This plate joins a router's cross slide to its vertical axis. Datum: back face, mid-width, lower cross rail's height.

- Behind: four guide blocks at ±70 mm, heights 0 and 140; each M5 on 36 × 32 mm, screwed from the front.
- In front: two upright rails, 20 mm wide and 436 long, at ±68 mm, seated 40 mm ahead; M5 every 60 mm. They must be parallel.
- Between them a ball screw, axis 35 mm ahead. Its nut carrier is 66 mm wide and reaches to 13 mm from the back face.
- End plates at heights −30 and 408: M6 at ±68 and ±100 mm, 6 mm dowels at ±79, all 14 mm ahead.
- Rear cheeks: M6 from the front at ±100 mm, heights 255, 315, 375.
- Rear oil distributor: M4 at ±29 mm, height 260.
- Push: 670 N fore and aft, 202 mm below datum with the vertical slide at its lowest, and always 220 mm below the slide's lower guide blocks.
- It rides on a fast gantry. 300 a year.

The mass travels on every move, so this is 6061-T6: about 8 kg, against 23 kg in steel. It is milled from plate in two set-ups and anodised; the holes in its ends and back are tapped and reamed in a jig.

The plate is 220 × 438 mm and 40 mm thick at the rail seats. A channel 72 mm wide takes the screw, with 3 mm free each side of the nut carrier and 2 mm behind it. The floor left is 11 mm.

Between channel and rail seats stand two ridges 3 mm high. The rails are pushed against them, and as both are cut in one set-up the rails come out parallel.

The guide blocks' screws sit in deep counterbores beside the rails, which leaves 29.5 mm under their heads.

The push gives at most 670 × 0.220 = 147 N·m, at the slide's lower guide blocks when these stand above the cross rails. The two flanks alone, less the screw holes, offer about 29,000 mm³, so the stress is near 5 MPa. Stiffness and room set the thickness, not strength.

The model, in CadQuery:

```python
"""Z base. x runs to the right, y to the back, z up.
The origin lies level with the rail seats at mid-height: 40 mm ahead of the brief's datum and 189 mm above it."""

import cadquery as cq

BOTH = (1, -1)
PITCH = {3: 0.5, 4: 0.7, 5: 0.8, 6: 1, 8: 1.25, 10: 1.5}  # ISO 261, coarse
CLEAR = {3: 3.4, 4: 4.5, 5: 5.5, 6: 6.6, 8: 9, 10: 11}  # ISO 273, medium
COUNTERBORE = {5: 9.5, 6: 11}
RAIL_W = 20
RAIL_PITCH = 60
BLOCK_H = 30
BLOCK_HOLES = [(a, b) for a in (-18, 18) for b in (-16, 16)]  # along and across the rail
SHOULDER = 3  # the rails are pushed against a milled shoulder
MANIFOLD_PITCH = 12
MANIFOLD_END = 10
OUTLETS = {"X": 4, "Z": 5}
DOWEL_D = 6
DOWEL_L = 24
PAD_T = 8
BEAM_Y = 1448
X_RAIL_ZS = (1010, 1150)
BASE_HALF, BASE_T, BASE_LOW, BASE_TOP, CHANNEL_HALF, CHANNEL_DEEP = 110, 40, 980, 1418, 36, 29
BASE_BACK = BEAM_Y - PAD_T - BLOCK_H
BASE_Y, BASE_MID = BASE_BACK - BASE_T, (BASE_LOW + BASE_TOP) / 2
X_BLOCKS = [(x, z) for x in (-70, 70) for z in X_RAIL_ZS]
X_BLOCK_SCREWS, X_BLOCK_GRIP = [(x + a, z + b) for x, z in X_BLOCKS for a, b in BLOCK_HOLES], 29.5
Z_RAIL_X = 68
Z_RAIL_L = 436
END_PLATE_SCREWS, END_PLATE_DOWELS = ([(x, 1396) for x in xs] for xs in ((-100, -68, 68, 100), (-79, 79)))
CHEEK_T = 20
CHEEK_SCREW_ZS = (1265, 1325, 1385)
CHEEK_X = BASE_HALF - CHEEK_T / 2
X_MANIFOLD_Z = 1270


def holes(part, plane, points, d, depth, way=-1):
    """Holes drilled from that plane, against its normal (way=-1) or along it (way=1)."""
    return part.copyWorkplane(plane).pushPoints(points).circle(d / 2).cutBlind(way * depth)


def tapped(part, plane, points, m, depth, way=-1):
    """Blind threads, with the tap drill three pitches deeper."""
    part = holes(part, plane, points, m, depth, way)
    return holes(part, plane, points, round(m - PITCH[m], 1), depth + 3 * PITCH[m], way)


def counterbored(part, plane, points, m, depth, sink):
    part = holes(part, plane, points, CLEAR[m], depth)
    return holes(part, plane, points, COUNTERBORE[m], sink)


def rail_holes(length, pitch=RAIL_PITCH):
    return in_row(int((length - 14) // pitch) + 1, pitch)


def in_row(count, pitch):
    return [(i - (count - 1) / 2) * pitch for i in range(count)]


def manifold_screws(axis):
    return in_row(2, OUTLETS[axis] * MANIFOLD_PITCH + MANIFOLD_END)


BASE_AT = (0, BASE_Y, BASE_MID)
CHEEK_SCREWS = [(s * CHEEK_X, z) for s in BOTH for z in CHEEK_SCREW_ZS]
SINK = 7  # counterbore for an M6 head

ridge, front = Z_RAIL_X - RAIL_W / 2, BASE_Y - SHOULDER
shoulder_face = cq.Workplane("XZ", origin=(0, front, 0))
seat_face = cq.Workplane("XZ", origin=(0, BASE_Y, 0))
back_face = cq.Workplane("XZ", origin=(0, BASE_BACK, 0))

base = (
    cq.Workplane("XY", origin=(0, 0, BASE_LOW))
    .polyline([
        (-BASE_HALF, BASE_BACK),
        (-BASE_HALF, BASE_Y),
        (-ridge, BASE_Y),  # the rails' shoulders
        (-ridge, front),
        (-CHANNEL_HALF, front),
        (-CHANNEL_HALF, BASE_Y + CHANNEL_DEEP),
        (CHANNEL_HALF, BASE_Y + CHANNEL_DEEP),
        (CHANNEL_HALF, front),
        (ridge, front),
        (ridge, BASE_Y),
        (BASE_HALF, BASE_Y),
        (BASE_HALF, BASE_BACK),
    ])
    .close()
    .extrude(BASE_TOP - BASE_LOW)
)
base = counterbored(base, shoulder_face, X_BLOCK_SCREWS, 5, BASE_T + SHOULDER, BASE_T + SHOULDER - X_BLOCK_GRIP)
base = counterbored(base, seat_face, CHEEK_SCREWS, 6, BASE_T, SINK)
base = tapped(base, seat_face, [(s * Z_RAIL_X, BASE_MID + z) for s in BOTH for z in rail_holes(Z_RAIL_L)], 5, 13)
for z, way in ((BASE_TOP, -1), (BASE_LOW, 1)):
    end_face = cq.Workplane("XY", origin=(0, 0, z))
    base = tapped(base, end_face, END_PLATE_SCREWS, 6, 14, way)
    base = holes(base, end_face, END_PLATE_DOWELS, DOWEL_D, DOWEL_L / 2 + 3, way)
base = holes(base, back_face, [(x, X_MANIFOLD_Z) for x in manifold_screws("X")], 4, BASE_T - CHANNEL_DEEP, way=1)

# Features are sized from the machine's layout, while the piece keeps BASE_AT as its origin.
result = base.translate(-cq.Vector(*BASE_AT))
```
